- Seat for a removable mast on a rail cart's frame.
- It sits on a box tube with 4 mm walls, whose top has a flat 48 mm wide between the corner radii. There is no access inside the tube.
- The mast's foot is 104 mm along the tube and 48 mm across. Two M8 bolts, 39 mm to either side of its middle, reach 10 mm below it.
- Load: somebody pushes the mast with 200 N, 700 mm above the pad, in any direction.
- Humid air with fertiliser splashes.
- 20 a year.

A 4 mm wall gives an M8 bolt only three threads, and no nut can be reached, so the thread goes into a separate pad.

The push gives 200 N × 0.7 m = 140 N m. Across the tube the foot tips over its edge, 24 mm from the bolts, so each bolt pulls 140 / 0.024 / 2 = 2.9 kN. The pad is 12 mm thick: the bolt's 10 mm all engages and stops short of the tube.

Its outline is the foot's, 104 × 48 mm, which also keeps its long edges in contact with the tube for welding. S235 plate is laser cut, tapped M8 in two places, and painted with the frame.

CAD program (CadQuery, mm):

```python
"""Mast pad."""

import cadquery as cq

SIDES = (-1, 1)
MAST_FOOT = (104, 48, 10)
MAST_PAD_T = 12
MAST_BOLT = 39


def flat_plate(width, length, thickness, points, d, corner=3):
    """A cut plate that lies on z = 0, centred in x and y."""
    return (
        cq.Workplane("XY")
        .rect(width, length)
        .extrude(thickness)
        .edges("|Z")
        .fillet(corner)
        .faces(">Z")
        .workplane(origin=(0, 0, thickness))
        .pushPoints(points)
        .hole(d)
    )


MAST_PAD_HOLES = [(s * MAST_BOLT, 0) for s in SIDES]

result = flat_plate(*MAST_FOOT[:2], MAST_PAD_T, MAST_PAD_HOLES, 8)
```
